- The single leg that carries a steered drive wheel, its gears and its motor. 200 a year.
- Heights are above the floor, on the leg's centre line. The wheel's mid-plane is 42 mm from the leg's near face.
- Height 115: hub carrier, 84 diameter through the leg, flange 124 on the wheel's side, six M8 on a 106 circle.
- Height 208: layshaft bearing 52 x 15, open to the far side. The shaft is pressed into it here.
- Height 301: motor, pilot 60, four M8 on a 100 circle, on the wheel's side.
- Far side: gear case 176 wide, from 27 to 335 high, six M6 and two 6 mm dowels. It holds grease.
- Height 385: steering gear on top, M10 screws.
- Two braces on the wheel's side, 80 off centre: M10 at 240, 307 and 345.
- Wheel load 6.7 kN, with a side push of half that at the floor.

All three shaft centres sit in one piece, so their 93 mm spacing depends on one machine set-up. The S355 blank is laser-cut, 192 wide and 358 high; then bores and top edge are milled together, and the seats for motor and hub in a second set-up.

Thickness is 25. At the layshaft's bore the wheel's load gives 6.7 kN × 54.5 mm = 0.37 kN m and the side push 3.35 × 0.208 = 0.70. On 140 × 25²/6 mm³ that is 73 MPa. It also leaves room for a 15 mm bearing seat.

Behind that seat a 42 mm bore goes right through. An anvil backs the bearing's inner ring there while the shaft is pressed in, and a sealing cap then keeps the grease in. The M8 heads on the gear side are sunk, clear of the gears. Four M10 threads and two dowel holes in the top edge take the steering gear.

The model, in FreeCAD:

```python
"""Gear plate, drawn lying: X runs across it, Y is the height above the floor, and Z runs from the wheel's side to the gears."""

import math
import FreeCAD as App
import Part
from FreeCAD import Vector


def sin(angle):
    return math.sin(math.radians(angle))


def cos(angle):
    return math.cos(math.radians(angle))


def tan(angle):
    return math.tan(math.radians(angle))


def polar(radius, angle, centre=(0, 0)):
    return centre[0] + radius * cos(angle), centre[1] + radius * sin(angle)


def circle_of(count, radius, first=0, centre=(0, 0)):
    return [polar(radius, first + 360 * k / count, centre) for k in range(count)]


def pair(x, y=0):
    return [(x, y), (-x, y)]


PITCH = {3: 0.5, 4: 0.7, 5: 0.8, 6: 1, 8: 1.25, 10: 1.5, 12: 1.75}
CLEAR = {3: 3.4, 4: 4.5, 5: 5.5, 6: 6.6, 8: 9, 10: 11, 12: 13.5}
EDGE = 0.3  # edge break of pieces that a hand can reach and that are too large to tumble; on sheet it is made with a hand beveller
SPOT = 1  # depth of a faced seat
WHEEL_D = 230
MODULE = 2
PINION_TEETH = 17
GEAR_TEETH = 76
CENTRES = MODULE * (PINION_TEETH + GEAR_TEETH) / 2
AXLE_Z = WHEEL_D / 2
LAY_Z, MOTOR_Z = AXLE_Z + CENTRES, AXLE_Z + 2 * CENTRES
SEAT_D = 52
SEAT_W = 15
END_CAP_D = 42
CARRIER_D = 84
CARRIER_FLANGE = 124
CARRIER_SCREWS = circle_of(6, 53, 30)
LEG_HALF = 96
LEG_TOP = 385
GEAR_PLATE_T = 25
BRACE_Y = 70
BRACE_T = 20
BRACE_BACK_ZS = (345, 307)
TOE_Z = 240
CASE_OUTLINE = [(88, 27, 22), (88, 260, 60), (52, 335, 18), (-52, 335, 18), (-88, 260, 60), (-88, 27, 22)]
CASE_SCREWS = pair(70, 45) + pair(78, (AXLE_Z + LAY_Z) / 2) + pair(38, 316)
CASE_DOWELS, DOWEL = [(-70, 270), (50, 39)], 6
MOTOR_D = 130
MOTOR_PILOT = 60
MOTOR_SCREWS = circle_of(4, 50, 45)
LEG_SCREWS, LEG_DOWELS = (-80, -48, 48, 80), (-64, 64)
UP = Vector(0, 0, 1)
DOWN = Vector(0, 0, -1)
REAR = Vector(0, 1, 0)


def holes(d, points):
    """Holes through the plate."""
    return [Part.makeCylinder(d / 2, GEAR_PLATE_T, Vector(x, y, 0)) for x, y in points]


def bore(d, depth, places, axis=UP):
    """A flat-bottomed hole below each place; axis points out of the hole."""
    return [Part.makeCylinder(d / 2, depth, Vector(*p), axis * -1) for p in places]


def drill_point(d):
    return d / 2 / tan(59)


def drilled(d, depth, places, axis=UP):
    drills = []
    for p in places:
        tip = Part.makeCone(d / 2, 0, drill_point(d), Vector(*p) - axis * depth, axis * -1)
        drills.append(Part.makeCylinder(d / 2, depth, Vector(*p), axis * -1).fuse(tip))
    return drills


def tapped(d, depth, places, axis=UP):
    """A blind thread, drilled three pitches deeper."""
    pitch = PITCH[d]
    core = round((d - pitch) * 10 + 0.01) / 10
    return drilled(core, depth + 3 * pitch, places, axis) + bore(d, depth, places, axis)


MOTOR_HOLES = [(x, MOTOR_Z + y) for x, y in MOTOR_SCREWS]
CARRIER_HOLES = [(-y, AXLE_Z + x) for x, y in CARRIER_SCREWS]
SPOT_FACES = [(CARRIER_FLANGE + 2, AXLE_Z), (MOTOR_D + 2, MOTOR_Z)]
BRACE_BACK_HOLES, TOE_HOLES = [p for z in BRACE_BACK_ZS for p in pair(BRACE_Y + BRACE_T / 2, z)], pair(BRACE_Y + BRACE_T / 2, TOE_Z)
CAP_BORE_8 = (15, 9)


def gear_plate_blank():
    """The one leg of the drive: the wheel is overhung, and comes off sideways."""
    t = GEAR_PLATE_T
    foot = CASE_OUTLINE[0][1]
    part = Part.makeBox(2 * LEG_HALF, LEG_TOP - foot, t, Vector(-LEG_HALF, foot, 0))
    corners = [e for e in part.Edges
               if abs(e.CenterOfMass.y - foot) < 1e-4 and abs(e.CenterOfMass.z - t / 2) < 1e-4]
    part = part.makeFillet(26, corners)
    part = part.cut(
        holes(CARRIER_D, [(0, AXLE_Z)])
        + holes(END_CAP_D, [(0, LAY_Z)])
        + holes(MOTOR_PILOT, [(0, MOTOR_Z)])
        + holes(CLEAR[8], MOTOR_HOLES + CARRIER_HOLES)
        + holes(CLEAR[10], BRACE_BACK_HOLES)
        + holes(6, CASE_SCREWS)
        + holes(DOWEL, CASE_DOWELS)
    )
    part = part.cut(bore(SEAT_D, SEAT_W, [(0, LAY_Z, t)]))
    part = part.cut(bore(*CAP_BORE_8, [(x, y, t) for x, y in MOTOR_HOLES + CARRIER_HOLES]))
    for d, z in SPOT_FACES:
        part = part.cut(bore(d, SPOT, [(0, z, 0)], DOWN))
    part = part.cut(tapped(10, 15, [(x, y, 0) for x, y in TOE_HOLES], DOWN))
    part = part.cut(tapped(10, 18, [(y, LEG_TOP, t / 2) for y in LEG_SCREWS], REAR))
    part = part.cut(drilled(DOWEL, 13, [(y, LEG_TOP, t / 2) for y in LEG_DOWELS], REAR))
    return part


blank = gear_plate_blank()
thickness = GEAR_PLATE_T

# the outer rims of both sides; the rims of the holes are closed circles
rims = [e for e in blank.Edges
        if len(e.Vertexes) == 2
        and min(abs(e.CenterOfMass.z), abs(e.CenterOfMass.z - thickness)) < 1e-4]

result = blank.makeChamfer(EDGE, rims)
Part.show(result)
```
